- Job: front or rear member of the frame round a rover's electronics bay; it holds up the deck and the arm on it.
- Datum: middle of its top face, x along the member.
- Side members, 25.4 mm wide, meet it at right angles. The clear bay between them is 446 mm.
- The tub below is joined to it 50.8 mm under the top face.
- M6 screws come down through the deck on the centre line at x = ±61 (arm), ±110 (lids) and ±200 mm (deck). Water must not get in past them.
- A spar, 50.8 mm wide and 25.4 mm high, meets the outer face at x = 0, flush on top. Leads pass from the bay into it through a 14 mm bush, 12.7 mm below the top.
- Load: half of a 50 kg payload, tripled for a kerb drop, is 735 N on the two arm screws.
- 80 needed a year.

Stock 6061 tube, 25.4 by 50.8 by 3.2 mm, stands upright and fills the height from tub to deck. Strength doesn't decide its size: 735 / 2 × 61 mm gives 22 N m at the spar, under 6 MPa even through the cable holes. The wall does matter. Threads cut in 3.2 mm would be too short for M6, so the top gets six 9 mm holes for closed-end rivet nuts, which grip sheet from 3 mm up and keep water out.

The ends are mitred at 45°, from 446 mm long inside to 497 mm outside, so the corner joints leave no open tube end. A 14 mm hole for the bush goes through both side walls, 12.7 mm below the top, on the spar's axis. Sawing and drilling are all it takes. The nut holes are drilled after welding, so that weld distortion doesn't move them away from the deck's holes.

The model, in build123d:

```python
"""Cross tube. The origin is the middle of the tube, 25.4 mm below the datum on its top face; the bay lies toward -Y."""

from build123d import *

def mirrored(half):
    """The corners of an outline that is symmetric about its upright axis."""
    return [*half, *[(-x, *rest) for x, *rest in reversed(half)]]


TUBE_W, TUBE_H, TUBE_WALL = 25.4, 50.8, 3.175
RIVET_NUT_HOLE = 9
BAY_X = 223
CROSS_NUTS = (-200, -110, -61, 61, 110, 200)
CABLE_WAY = 14


def outline(corners, plane=Plane.XY):
    """A closed outline; a corner with a third number is rounded to that radius."""
    with BuildSketch(plane) as shape:
        with BuildLine():
            Polyline(*[corner[:2] for corner in corners], close=True)
        make_face()
        for x, y, radius in (corner for corner in corners if len(corner) == 3):
            fillet(shape.vertices().sort_by_distance((x, y, 0))[0], radius)
    return shape.sketch


def frame_tube(inside, nuts):
    """An upright tube along X with mitred ends, its short side toward -Y, drilled on top for rivet nuts."""
    outside = inside + TUBE_W
    with BuildPart() as tube:
        extrude(outline(mirrored([(inside, -TUBE_W / 2), (outside, TUBE_W / 2)])), TUBE_H / 2, both=True)
        Box(2 * outside, TUBE_W - 2 * TUBE_WALL, TUBE_H - 2 * TUBE_WALL, mode=Mode.SUBTRACT)
        with Locations(*[(x, 0, TUBE_H / 2) for x in nuts]):
            Hole(RIVET_NUT_HOLE / 2, 2 * TUBE_WALL)
    return tube.part


with BuildPart() as tube:
    add(frame_tube(BAY_X, CROSS_NUTS))
    with Locations(Plane.XZ), Locations((0, (TUBE_H - TUBE_W) / 2)):
        Hole(CABLE_WAY / 2)

result = tube.part
```
